Under the alarm of a motorcycle lock, one seal has to close a sound chamber and keep road spray out of a long seam. Datum: centre of its bed.

- Bed: 56 x 26.4 mm, corner radius 1 mm, 1 mm deep. The alarm's base and the cover's rim close it at the top.
- Sound chamber: 17 mm across, at the datum; it must stay open.
- A metal land, 9.8 x 19.6 mm with 2.5 mm corners, stands in the bed, centred at x = 20.9. Screws clamp against it, so it must stay bare.
- Two M2.5 screws pass at x = -20.5, y = ±14, just over the bed's edge.
- The cover's rim overlaps the bed by only 0.8 mm at the sides.
- -10 to +50 °C, water and dirt.
- 100,000 a year, laid in by hand.

The bed fixes the outline, so thickness and material are what I can choose. I take closed-cell EPDM sheet: it stays soft in the cold and doesn't soak up water. At 1.5 mm thick it is squeezed by a third in the 1 mm gap, soft enough for a plastic base and a narrow cover rim to press it down.

One flat piece does both sealing jobs and is quick to lay in. A steel-rule die cuts it. The outline is 0.1 mm smaller than the bed all round, and the opening for the land is 0.2 mm larger than the land, so no foam gets under the screwed joint. The narrowest strip, behind the land, is 1.9 mm wide, which the die can still cut cleanly.

The two side screws only nick the edges, so 2.9 mm circles there leave shallow notches instead of holes.

The part in CadQuery (millimetres):

```python
"""Gasket. The brief's datum, the centre of the bed, lies at x = 47, y = 0 here; the underside is at z = 0."""

import cadquery as cq

BOSS_X = 26.5
GASKET_X = 47
GASKET_L = 56
GASKET_W = 26.4
GASKET_T = 1.5
CHAMBER_X = 47
CHAMBER_D = 17
SIDE_SCREWS = [(BOSS_X, side * 14) for side in (-1, 1)]
EAR_X = 66.5
EAR_D = 7
LAND_L = 9.8
LAND_W = 19.6
SCREW_HOLE_D = 2.9


def screw_land(play=0):
    # the three rear screws clamp against this land instead of the foam
    return (
        cq.Workplane("XY")
        .center(EAR_X + (LAND_L - EAR_D) / 2, 0)
        .rect(LAND_L + 2 * play, LAND_W + 2 * play)
        .extrude(GASKET_T)
        .edges("|Z")
        .fillet(2.5 + play)
    )


# closed-cell EPDM, squeezed by a third; it closes the sound chamber and keeps spray from the long seam
gasket = (
    cq.Workplane("XY")
    .center(GASKET_X, 0)
    .rect(GASKET_L - 0.2, GASKET_W - 0.2)
    .extrude(GASKET_T)
    .edges("|Z")
    .fillet(1)
    .cut(screw_land(0.2))
)
for d, places in ((CHAMBER_D, [(CHAMBER_X, 0)]), (SCREW_HOLE_D, SIDE_SCREWS)):
    gasket = gasket.cut(cq.Workplane("XY").pushPoints(places).circle(d / 2).extrude(GASKET_T))

result = gasket
```
